Nurses must free and tighten the leg straps with one thumb. The strap is webbing, 25 mm wide and 1.5 mm thick, and lies over a rounded, grooved saddle between two cheeks 26 mm apart. A 3 mm steel pin crosses the cheeks 5.3 mm above the saddle's top. Your part turns on that pin and grips the strap against the saddle.

The leg pulls the strap inward with up to 200 N; the loose tail leaves outward. It must not creep under hours of slow motion, and once released the strap must run freely. Each machine has six, so 1,800 a year. Expect disinfectant, and no lubrication.

Friction alone would creep, so the lever grips with a cam that tightens itself. Seven teeth stand 15° apart, each 0.3 mm higher than the last toward the outer side. When the leg pulls the strap inward, it draws the higher teeth down onto it.

The pin is 5.3 mm above the saddle, and the strap takes 1.5 mm, which leaves 3.8 mm. The middle tooth stands 4.4 mm from the pin, so it bites 0.6 mm. The back of the cam is only 3.1 mm from the pin, so the strap runs free with the lever lifted.

At 1,800 a year it is moulded, in acetal, which turns dry on a steel pin and stands disinfectants based on alcohol or quaternary ammonium. Chlorine bleach and peracetic acid attack it, so the machine's cleaning instructions must rule them out. It is 25.6 mm wide, for 0.2 mm of play at each cheek. The thumb edge reaches 19.5 mm from the pin and is rounded. A small core thins the thick part beside the cam.

The part in CadQuery (millimetres):

```python
"""Buckle lever. About its pin. Its toothed cam rises outward, so the strap's pull draws it tighter against the grooved saddle."""

import math
import cadquery as cq

PIN_DRAFT = 0.55
STRAP_W = 25
LEVER_PIN = 3
CAM_R = 4.4
CAM_BACK = 3.1
CAM_RISE = 0.3
CAM_TOOTH = 0.5
CAM_TEETH = range(-45, 46, 15)
HALF_W = STRAP_W / 2 + 0.3


def sin(degrees):
    return math.sin(math.radians(degrees))


def cos(degrees):
    return math.cos(math.radians(degrees))


def disc(start, middle, end, taper=PIN_DRAFT):
    """The drafted round whose rim runs through three points of the side view."""
    arc = cq.Edge.makeThreePointArc(*(cq.Vector(0, y, z) for y, z in (start, middle, end)))
    return (
        cq.Workplane("YZ", origin=arc.arcCenter().toTuple())
        .circle(arc.radius())
        .extrude(HALF_W, taper=taper)
    )


pitch, teeth = CAM_TEETH.step, []
for angle in CAM_TEETH:
    crest = CAM_R + CAM_RISE * angle / pitch
    teeth += [(r * sin(a), -r * cos(a)) for r, a in ((crest - CAM_TOOTH, angle - 0.7 * pitch), (crest, angle - 0.2 * pitch), (crest, angle + 0.1 * pitch))]
cam = teeth + [(5.2, -1.6)]

# the arm, between its top and under arcs
under = disc(cam[-1], (11, 1.3), (18.5, -1.4), taper=-PIN_DRAFT)
top = disc((20, 0.2), (10, 4.2), (-1, 3))
lever = (
    cq.Workplane("YZ")
    .polyline([(-1.2, -2), (17, -3), (24.5, 5), (-1.2, 5)])
    .close()
    .extrude(HALF_W, taper=PIN_DRAFT)
    .intersect(top)
    .cut(under)
)

# the round back of the cam
lever = lever.union(disc((-1, 3), (-CAM_BACK, 0), cam[0]))

# the teeth, each with its flanks run on into the cam
for i in range(0, len(teeth), 3):
    root, rise, fall, following = cam[i : i + 4]
    tooth = (
        cq.Workplane("YZ")
        .polyline([
            (0, 0),
            (2 * root[0] - rise[0], 2 * root[1] - rise[1]),
            rise,
            fall,
            (2 * following[0] - fall[0], 2 * following[1] - fall[1]),
        ])
        .close()
        .extrude(HALF_W, taper=PIN_DRAFT)
    )
    lever = lever.union(tooth)

pin_hole = cq.Workplane("YZ").circle((LEVER_PIN + 0.1) / 2).extrude(HALF_W, taper=-PIN_DRAFT)
core = (
    cq.Workplane("YZ")
    .center(4.2, 0.5)
    .slot2D(2 * math.hypot(0.6, 1.2) + 1.8, 1.8, math.degrees(math.atan2(1.2, 0.6)))
    .extrude(HALF_W, taper=-PIN_DRAFT)
)
lever = lever.cut(pin_hole).cut(core)  # cored out between the cheeks

lever = lever.mirror("YZ", union=True)
thumb = cq.Workplane("XY").center(0, -6).circle(25.5).extrude(10, both=True)
result = lever.intersect(thumb)  # the rounded thumb edge
```
